Design the insulating body of a two-pole battery connector, 40 A at up to 55 V. It must mate with an identical body turned over, never reversed or one pole off, and parts with up to 90 N.

Datum: wire end y = 0, mating along +y, mating plane z = 0, centre x = 0.

Per pole, it holds a copper contact, 6 x 1.5 mm, with a 7 mm crimp barrel, pushed in from the wire end. The blade's bed is at z = -2.7; the contact's nose lies at y = 46.4 and its tip at 51.4, which must stay 3 mm inside. A leaf spring above it, pushed in from the front, has a root 8.4 x 0.8 mm and 10 long, its end at y = 16.7.

The case offers two 7 mm bosses at y = 5 and 25, reaching z = -4 from ribs at z = -6, for 3.5 mm screws. A ledge lies at x = 16.4 up to y = 31, a grip at x = -18.5. UL 94 V-0, 40,000 a year.

Mating with its own copy means that everything on one side of z = 0 must fit what is on the other. Above the plane each pole has a hood, 12.8 mm wide, reaching y = 55.5. Below it a shroud with 1.6 mm walls takes the mate's hoods with 0.2 mm play. Reversed, hood meets hood.

A 2 mm barrier parts the poles and enters a 2.6 mm slot between the mate's hoods. The keys beside that slot end at y = 46. One pole off, the mate's shroud wall hits them while the noses are still more than 8 mm apart. Lead-ins of 25° guide the hoods.

The mouth at y = 55.5 leaves the contact tips 4 mm inside. Grooves for the spring's root narrow to 8.5 x 0.8 mm at a solid step, which takes the push of mating.

I mould it in PC V0, parted on the middle plane, with one slide for the wire end and one for the front. The contact cavities therefore open along y. The back has 7.2 mm sockets for the bosses.

The model, in FreeCAD:

```python
"""Plug housing. Two hoods, and a shroud that takes the hoods of a like plug turned over."""

import FreeCAD as App
import Part
from FreeCAD import Vector
from math import radians, tan

UP = Vector(0, 0, 1)
ACROSS = Vector(0, 1, 0)
SIDES = (-1, 1)
DRAFT, FINE_DRAFT, LEAD_ANGLE = 1, 0.6, 25
LEAN, FINE_LEAN = tan(radians(DRAFT)), tan(radians(FINE_DRAFT))
BOSS_D = 7
CLEAR_D = 4
PLUG_W, PLUG_T, PLUG_L, PLUG_TIP = 32.5, 12, 35, 55.5
POLE_PITCH, HOOD_W, HOOD_Z, HOOD_R, HOOD_STEP = 19.5, 12.8, (0.05, 5.9), 1.2, (2, 0.3)
SHROUD_Y, SHROUD_WALL, MATE_PLAY = 33, 1.6, 0.2
LEAD_IN = 0.8  # on the hoods' tips and in the shroud's mouth
LEAD_L = LEAD_IN / tan(radians(LEAD_ANGLE))
BARRIER_T, BARRIER_FOOT = 2, -4  # the wall between the poles enters the slot between the mate's hoods
KEY_END, KEY_Z, KEY_SLOT = 46, (1, 3.5), 2.6  # keys in that slot stop a mate that is one pole off
PLUG_SCREW_Y = (5, 25)
SPIGOT = 2
MOUTH, MOUTH_R, REAR_SLOT = (10, 9.2), 2.8, (5, 5.5, 1.5)  # across, high, deep
THROAT_W, THROAT_Y, THROAT_Z, CHANNEL_W = 6.4, (16.7, 27.5), (-2.7, 4.1), 9.2
SPRING_STOP = (11.7, 3.2)  # y and z of the step that backs the spring
CORE_W, CORE_Y = 6.4, ((10, 20), (30, 32.5))
SPRING_T = 0.8
GROOVE_W = 8.5


def around(middle, size):
    return middle - size / 2, middle + size / 2


def outline(width, height, radius, z):
    """A centred rectangle at height z, with round corners if it has a radius."""
    x, y = width / 2 - radius, height / 2 - radius
    corners = [Vector(x, y, z), Vector(-x, y, z), Vector(-x, -y, z), Vector(x, -y, z)]
    if not radius:
        return Part.makePolygon(corners + corners[:1])
    arcs = [Part.makeCircle(radius, c, UP, 90 * i, 90 * i + 90) for i, c in enumerate(corners)]
    edges = []
    for arc, following in zip(arcs, arcs[1:] + arcs[:1]):
        edges += [arc, Part.makeLine(arc.Vertexes[-1].Point, following.Vertexes[0].Point)]
    return Part.Wire(edges)


def block(xs, ys, zs, way=UP, radius=0, draft=DRAFT):
    """A block between these limits, which narrows by its draft along way."""
    size = Vector(*(abs(b - a) for a, b in (xs, ys, zs)))
    middle = Vector(*((a + b) / 2 for a, b in (xs, ys, zs)))
    depth = abs(size.dot(way))
    width, height = size.x, size.y if way.z else size.z
    inset = depth * tan(radians(draft))
    base = outline(width, height, radius, 0)
    end = outline(width - 2 * inset, height - 2 * inset, radius - inset if radius else 0, depth)
    solid = Part.makeLoft([base, end], True, True)
    solid.Placement = App.Placement(middle - way * (depth / 2), App.Rotation(UP, way))
    return solid


def peg(at, way, diameter, length):
    """A boss or core pin, which narrows by its draft along way."""
    return Part.makeCone(diameter / 2, diameter / 2 - FINE_LEAN * length, length, at, way)


POLES = [s * POLE_PITCH / 2 for s in SIDES]


def hood(x):
    """One pole's hood, with a lead-in at its tip and a step along its outer edge."""
    out = 1 if x > 0 else -1
    step = HOOD_Z[1] - HOOD_STEP[1] - FINE_LEAN * (PLUG_TIP - PLUG_L)
    lead_y = PLUG_TIP - LEAD_L
    inset = FINE_LEAN * (lead_y - PLUG_L)
    body = block(around(x, HOOD_W), (PLUG_L, lead_y), HOOD_Z, ACROSS, HOOD_R, FINE_DRAFT)
    tip = block(around(x, HOOD_W - 2 * inset), (lead_y, PLUG_TIP), (HOOD_Z[0] + inset, HOOD_Z[1] - inset), ACROSS, HOOD_R - inset, LEAD_ANGLE)
    return body.fuse(tip).cut(
        block((x + out * (HOOD_W / 2 - HOOD_STEP[0]), x + out * HOOD_W), (PLUG_L, PLUG_TIP), (step, PLUG_T), -ACROSS, 0, FINE_DRAFT)
    )


def shroud():
    """Shuts the hoods' open side as far as their tips, parts the poles, and guides the mate's hoods."""
    rim, ys = -HOOD_Z[0], (PLUG_L, PLUG_TIP)
    floor, width = -HOOD_Z[1] - MATE_PLAY, HOOD_W + 2 * MATE_PLAY
    body = block(around(0, PLUG_W + 2 * (MATE_PLAY + SHROUD_WALL)), (SHROUD_Y, PLUG_TIP), (-PLUG_T / 2 - MATE_PLAY - SHROUD_WALL, rim), ACROSS, 0.8, FINE_DRAFT)
    slope = Part.makeBox(2 * PLUG_W, 2 * PLUG_L, PLUG_T, Vector(-PLUG_W, -PLUG_L, 0))
    slope.Placement = App.Placement(Vector(0, PLUG_TIP, rim - MATE_PLAY - LEAD_IN), App.Rotation(UP, Vector(0, LEAD_IN, LEAD_L)))
    body = body.cut(slope)
    for s, x in zip(SIDES, POLES):
        body = body.cut(block(around(x, width), ys, (floor, 1), -ACROSS, 0, FINE_DRAFT))
        body = body.cut(block((s * BARRIER_T / 2, x), ys, (BARRIER_FOOT, 1), -ACROSS, 0, FINE_DRAFT))
        body = body.cut(block(around(x, width + 2 * LEAD_IN), (PLUG_TIP - 2 * LEAD_L, PLUG_TIP), (floor - LEAD_IN, 2), -ACROSS, 0, LEAD_ANGLE))
    return body


half, face = PLUG_T / 2, PLUG_W / 2 - LEAN * PLUG_T / 2
section = [(PLUG_W / 2, 0), (face, half), (-face, half), (-PLUG_W / 2, 0), (-face, -half), (face, -half)]
points = [Vector(x, 0, z) for x, z in section]
part = Part.Face(Part.makePolygon(points + points[:1])).extrude(ACROSS * PLUG_L)
long_edges = [e for e in part.Edges if e.BoundBox.YLength > PLUG_L / 2 and abs(e.CenterOfMass.z) > half / 2]
part = part.makeFillet(1, long_edges).fuse(shroud())
for s, x in zip(SIDES, POLES):
    part = part.fuse(hood(x)).fuse(block((s * KEY_SLOT / 2, x), (PLUG_L, KEY_END), KEY_Z, ACROSS, 0, FINE_DRAFT))
    part = part.cut(block(around(x, MOUTH[0]), (0, THROAT_Y[0]), around(0, MOUTH[1]), ACROSS, MOUTH_R, FINE_DRAFT))
    # the step behind the spring, the contact's bed, and the grooves, which close on the spring's root
    part = part.fuse(block(around(x, MOUTH[0] + 1), (SPRING_STOP[0], THROAT_Y[0]), (SPRING_STOP[1], half - 1), -ACROSS, 0, FINE_DRAFT))
    rooms = ((THROAT_W, THROAT_Y, THROAT_Z[0]), (GROOVE_W, THROAT_Y, THROAT_Z[1] - SPRING_T), (CHANNEL_W, (THROAT_Y[1], PLUG_TIP), THROAT_Z[0]))
    for width, ys, z in rooms:
        flare = (ys[1] - THROAT_Y[0]) * FINE_LEAN
        part = part.cut(block(around(x, width + 2 * flare), ys, (z - flare, THROAT_Z[1] + flare), -ACROSS, 0, FINE_DRAFT))
for ys in CORE_Y:
    part = part.cut(block(around(0, CORE_W), ys, (-half, half - 2), UP, 0.8))
part = part.cut(block(around(0, REAR_SLOT[0]), (0, REAR_SLOT[2]), around(0, REAR_SLOT[1]), ACROSS, 0.8))
for y in PLUG_SCREW_Y:
    part = part.cut(peg(Vector(0, y, -half), UP, BOSS_D + 0.2, SPIGOT)).cut(peg(Vector(0, y, -half), UP, CLEAR_D + 0.2, PLUG_T))

result = part.removeSplitter()
Part.show(result)
```
